The first bone of a robot finger turns 85° at the knuckle and carries the fingertip; a robot has eight, so 800 are needed a year. With the knuckle as origin, z towards the tip and y towards the back of the hand, it straddles an 8 mm wide carrier at z = 0 and the tip's 8 mm root at z = 33, both on 2 mm pins, and an actuator eye pushes with 70 N on a third pin at z = -5.0, y = 5.5. A tie rod 3 mm high runs through its middle, from the palm side at z = -4.1, y = -4.4 to the back side at z = 28.9, y = 4.4; a soft pad of 11 x 13 mm, 2 mm thick, faces the palm at mid-length, neighbouring fingers stand 19.5 mm apart, and the bone's share of the load in a hard stop is 15 N.

A rounded bone with a channel right through it would need several set-ups on a mill. At 800 a year a wax tool pays, so it is investment cast in A356 and only the pin holes are reamed.

It is two cheeks joined by a roof. The channel is 8.6 mm wide, which gives the 8 mm neighbours 0.3 mm each side. The bone is 16 mm wide at the knuckle and 15 mm at the front, so the cheeks are 3.7 and 3.2 mm thick and 3.5 mm stays free between fingers.

Both ends are open so that the joints can fold. Only from z = 9 to 23 does a roof close the back; its underside at y = 4.8 lets the crossing tie rod pass.

All three pins press into 1.98 mm holes and turn with the bone. A 14 mm pin sits 2.7 mm deep in each cheek, 2.5 mm of it clear of the chamfer, so 70 N press with 70 / (2 x 2 x 2.5) = 7 MPa. A flat at y = -5.5 seats the pad across both cheeks.

CAD program (build123d, mm):

```python
"""Finger proximal."""

import math
from dataclasses import dataclass
from functools import cache
from build123d import *

PIN_TIGHT = 1.98
TONGUE_W = 8
FORK_W = 8.6
LUG_R = 3
PAD_SIZE = (11, 13)
FINGER_TRAVEL = 85


def arm_of(r, angle):
    return r * complex(math.cos(math.radians(angle)), math.sin(math.radians(angle)))


FINGER_CRANK = arm_of(7.4, 90 + FINGER_TRAVEL / 2)


@dataclass(eq=False)
class Segment:
    """A finger bone. ends: circles that round its side view; slots: width, from, to, roof (None: right through); pad: its place and tilt."""

    name: str
    length: float
    rows: list
    slots: list
    pins: dict
    ends: tuple = ()
    horn: complex = 0
    pad: tuple = ()


PROXIMAL = Segment("Finger proximal", 33, ends=((1.5j, 9.3), (33, 7.6)), pad=(16.5 - 5.5j, 0, PAD_SIZE),
                   rows=[(-10, 8, -7.5, 10.5, 1, 4, 4), (2, 8, -7.5, 10.2, 1, 4, 4), (17, 7.5, -7, 8.4, 0.5, 3.4, 2.8), (29, 7.5, -7, 7.2, 0, 4, 4), (42, 7.5, -7, 7.2, 0, 4, 4)],
                   slots=[(FORK_W, -12, 9, None), (FORK_W, 9, 23, 4.8), (FORK_W, 23, 44, None)], pins={0: PIN_TIGHT, FINGER_CRANK: PIN_TIGHT, 33: PIN_TIGHT})
FROM_FACE = (Align.CENTER, Align.CENTER, Align.MIN)


@dataclass
class Bore:
    """A hole that enters a face at `at`: plain, reamed, tapped, countersunk or counterbored."""

    at: Vector
    along: Vector
    d: float
    depth: float
    blind: bool = False
    reamed: bool = False
    tap: float = 0
    tap_depth: float = 0
    pitch: float = 0
    sink: float = 0
    recess: tuple = ()

    def __post_init__(self):
        self.at, self.along = Vector(self.at), Vector(self.along)

    def moved(self, place):
        return Bore(**{**vars(self), "at": point(place, self.at), "along": way(place, self.along)})


def point(place, p=(0, 0, 0)):
    return (place * Pos(Vector(p))).position


def way(place, v):
    return point(place, v) - place.position


def spun(outline, place=Location(), angle=360):
    """The solid that an outline of (r, z) sweeps about z."""
    return place * Solid.revolve(Face(Wire.make_polygon([(r, 0, z) for r, z in outline])), angle, Axis.Z)


def drill(holes):
    cutters = []
    for h in holes:
        top, r = -1.5, (h.tap or h.d) / 2
        mouth = [(r, top)]
        if h.sink:
            mouth = [(h.sink / 2 - top, top), (r, h.sink / 2 - r)]
        if h.recess:
            mouth = [(h.recess[0] / 2, top), (h.recess[0] / 2, h.recess[1]), (r, h.recess[1])]
        end = [(r, h.depth + 0.3), (0, h.depth + 0.3)]
        if h.blind:
            end = [(r, h.tap_depth), (h.d / 2, h.tap_depth)] * bool(h.tap) + [(h.d / 2, h.depth), (0, h.depth + 0.3 * h.d)]
        cutters.append(spun([(0, top), *mouth, *end], Plane(h.at, z_dir=h.along).location))
    add(cutters, mode=Mode.SUBTRACT)


def block(x, y, z, mode=Mode.ADD):
    add(Solid.make_box(x[1] - x[0], y[1] - y[0], z[1] - z[0], Plane((x[0], y[0], z[0]))), mode=mode)


def through_rows(rows):
    """The row at any z, on curves that pass through the given rows and never overshoot them."""
    rates = [[(v - u) / (b[0] - a[0]) for u, v in zip(a, b)] for a, b in zip(rows, rows[1:])]
    slopes = [rates[0], *([2 * p * q / (p + q) if p * q > 0 else 0 for p, q in zip(a, b)] for a, b in zip(rates, rates[1:])), rates[-1]]

    @cache
    def row(z):
        z = min(max(z, rows[0][0]), rows[-1][0])
        k = sum(r[0] < z for r in rows[1:-1])
        h = rows[k + 1][0] - rows[k][0]
        t = (z - rows[k][0]) / h
        f, g, i = t * t * (3 - 2 * t), t * (1 - t) ** 2 * h, t * t * (t - 1) * h
        return [a + f * (b - a) + g * p + i * q for a, b, p, q in zip(rows[k], rows[k + 1], slopes[k], slopes[k + 1])]

    return row


def symmetric_loft(sections):
    """A solid through sections, each given by the points of its +x half."""
    edges = []
    for points in sections:
        ways = [Vector((8 * points[1][0] - points[2][0]) / 6, 0, 0), Vector((points[-3][0] - 8 * points[-2][0]) / 6, 0, 0)]
        edges.append(Edge.make_spline([Vector(*p) for p in points], ways, parameters=list(range(len(points))), scale=False))
    half = Shell.make_loft([Wire([edge]) for edge in edges]).face()
    ends = [Face(Wire([edge, edge.mirror(Plane.YZ)])) for edge in (edges[0], edges[-1])]
    return Solid(Shell([half, half.mirror(Plane.YZ), *ends]))


def lofted(rows, count=14):
    """A smooth solid along z through rows: z, half width, lowest y, highest y, widest y, fullness below and above (2 is an ellipse)."""
    row, sections = through_rows(rows), []
    for i in range(count + 1):
        z, half, low, high, mid, n_low, n_high = row(rows[0][0] + (rows[-1][0] - rows[0][0]) * math.sin(i * math.pi / 2.3 / count) / math.sin(math.pi / 2.3))
        points = []
        for k in range(17):
            s, c = math.sin(k * math.pi / 16), math.cos(k * math.pi / 16)
            n, rise = (n_high, high - mid) if c > 0 else (n_low, mid - low)
            r = (abs(s) ** n + abs(c) ** n) ** (-1 / n)
            points.append((half * r * s, mid + rise * r * c, z))
        sections.append(points)
    return symmetric_loft(sections)


def hull(circles):
    """The face round circles (centre, radius) that follow each other counter-clockwise, in a finger's side view."""
    spot = lambda p: Vector(0, p.imag, p.real)
    normals = [(b - a) / abs(b - a) * arm_of(1, -math.degrees(math.acos((r - s) / abs(b - a)))) for (a, r), (b, s) in zip(circles, circles[1:] + circles[:1])]
    edges = []
    for k, (centre, r) in enumerate(circles):
        before, after, (onward, s) = normals[k - 1], normals[k], circles[(k + 1) % len(circles)]
        middle = (after - before) / abs(after - before) * -1j
        edges.append(Edge.make_three_point_arc(*(spot(centre + r * n) for n in (before, middle, after))))
        edges.append(Edge.make_line(spot(centre + r * after), spot(onward + s * after)))
    return Face(Wire(edges))


def slab(circles, width, mode=Mode.ADD):
    extrude(hull(circles), width / 2, both=True, mode=mode)


def pin_holes(pins, width):
    return [Bore((width / 2, p.imag, p.real), (-1, 0, 0), d, width, reamed=True) for p, d in pins.items()]


def pad_place(s):
    at, tilt, _ = s.pad
    return Pos(0, at.imag, at.real) * Rot(90 + tilt, 0, 0)


def segment_slots(s, reach=30):
    with BuildPart() as slots:
        for width, start, end, roof in s.slots:
            block((-width / 2, width / 2), (-reach, roof or reach), (start, end))
    return slots.part


def segment_holes(s):
    row = through_rows(s.rows)
    return [h for p, d in s.pins.items() for h in pin_holes({p: d}, TONGUE_W if p.real < s.rows[0][0] else round(2 * row(p.real)[1], 1))]


def segment_casting(s):
    slots = segment_slots(s)
    with BuildPart() as bone:
        add(lofted(s.rows))
        if s.ends:
            slab(list(s.ends), 30, Mode.INTERSECT)
        if s.horn:
            slab([(0, LUG_R + 0.2), (s.rows[0][0] + 1j, 4.2), (s.horn, LUG_R)], TONGUE_W)
        add(slots, mode=Mode.SUBTRACT)
        if s.pad:
            with Locations(pad_place(s)):
                Box(30, s.pad[2][1] + 0.6, 6, align=FROM_FACE, mode=Mode.SUBTRACT)
    return bone.part


s = PROXIMAL

casting = segment_casting(s)
with BuildPart() as bone:
    add(casting)
    drill(segment_holes(s))

result = bone.part
```
